A hand pump needs an inlet valve at the foot of its barrel, and a seal between barrel and base at the same level. One flexible piece is to do both.
- Below: a flat seat ring, 34 mm bore and 46 mm outside, and level with it a clamping land from radius 36 to 44.5.
- Above: the barrel's foot presses outside radius 38.1, inside an 89.4 mm recess. The gap left for this piece is 3.4 mm.
- An iron weight, 42 mm across, sits on the valve and is held by an M6 screw through the centre. Its heel points to the rear, where the valve must hinge, about 22 mm behind the centre.
- The valve opens about 20° on each stroke and holds 0.75 bar when shut.
- Water with some silt. 4,000 a year, plus spares.

Leather suits both jobs: it bends without a hinge pin and beds down on a slightly rough seat. I cut the piece from 4 mm hide in one stroke of a steel-rule die. In the 3.4 mm gap it is squeezed by 15%, which makes the joint.

A C-shaped slot frees a tongue of 26 mm radius, which overlaps the seat by 3 mm all round. The slot runs out to 37.5 mm, just inside the barrel's clamping edge, so the whole clamped width is solid leather. The ring left outside it is 7 mm wide.

At the rear the slot stops, leaving a hinge 28 mm wide. That width keeps the tongue from twisting off its seat, and the weight does the closing, so the leather needn't be springy. The slot's ends are rounded, so that a tear doesn't start there.

The part in CadQuery (millimetres):

```python
"""Flap."""

import math

import cadquery as cq

WEIGHT_THREAD = (6, 1)
SPIGOT_D = 89
LEATHER = 4
TONGUE_R = 26
RING_R = 37.5
HINGE_W = 28


def flap_slot():
    """A C round the tongue, which leaves a wide hinge."""
    x = HINGE_W / 2
    y_ring = -math.sqrt(RING_R**2 - x**2)
    y_tongue = -math.sqrt(TONGUE_R**2 - x**2)
    return (
        cq.Workplane("XY")
        .moveTo(x, y_ring)
        .threePointArc((0, RING_R), (-x, y_ring))
        .lineTo(-x, y_tongue)
        .threePointArc((0, TONGUE_R), (x, y_tongue))
        .close()
        .extrude(LEATHER)
        .edges("|Z")
        .fillet(3)
    )


flap = (
    cq.Workplane("XY")
    .circle(SPIGOT_D / 2)
    .circle(WEIGHT_THREAD[0] / 2)
    .extrude(LEATHER)
    .cut(flap_slot())
)

result = flap
```
